The fixed end of a 3 mm braided cord is spliced into an eye and hung on a 6 mm steel pin beside a metal bracket, inside the pack of a wearable arm support. We need the piece that lies in that eye, 100 a year: it sits on the pin between the bracket's face and the pin's head or clip, where 6.1 mm is free, and takes a steady pull of up to 325 N square to the pin. The cord hardly moves on it, but the place is damp and out of sight, so the cord must neither chafe nor slip off sideways.

A spliced eye straight on a 6 mm pin would bend the cord round twice its own diameter and let it rub on the bracket. A small grooved wheel keeps the cord off the bracket and eases the bend a little, to 8 mm or 2.7 times the cord's diameter. Acetal is smooth, takes up little water and turns easily from rod.

The width is 6 mm, which leaves 0.1 mm of play. The groove is 4 mm wide with a round bottom of 2 mm radius, so the cord lies in it without being pinched, and a 1 mm flange stands on each side. At 14 mm outside, the groove is 3 mm deep, so the whole cord lies within the rim.

The cord's centre runs at 5.5 mm radius. That is tight for a running cord, but this end stands still. The bore is 6.2 mm, and 0.9 mm is left under the groove. The pull puts 325/(6 × 6) = 9 MPa on the pin, which acetal bears.

The part in CadQuery (millimetres):

```python
"""Thimble. Lies in the spliced eye at a cord's dead end."""

import cadquery as cq

CORD_D = 3
GROOVE_PLAY = 0.5
EYE_PIN = 6
THIMBLE_D, THIMBLE_R, THIMBLE_W = 14, 5.5, 6


def grooved(d, pitch_r, width):
    """The outside of a cord wheel, with a round groove."""
    r = CORD_D / 2 + GROOVE_PLAY
    groove_x = pitch_r + GROOVE_PLAY
    return (
        cq.Workplane("XZ")
        .moveTo(0, -width / 2)
        .lineTo(d / 2, -width / 2)
        .lineTo(d / 2, -r)
        .lineTo(groove_x, -r)
        .threePointArc((groove_x - r, 0), (groove_x, r))
        .lineTo(d / 2, r)
        .lineTo(d / 2, width / 2)
        .lineTo(0, width / 2)
        .close()
        .revolve(360, (0, 0, 0), (0, 1, 0))
    )


THIMBLE_BORE = EYE_PIN + 0.2

result = (
    grooved(THIMBLE_D, THIMBLE_R, THIMBLE_W)
    .faces(">Z")
    .workplane(origin=(0, 0, 0))
    .hole(THIMBLE_BORE)
)
```
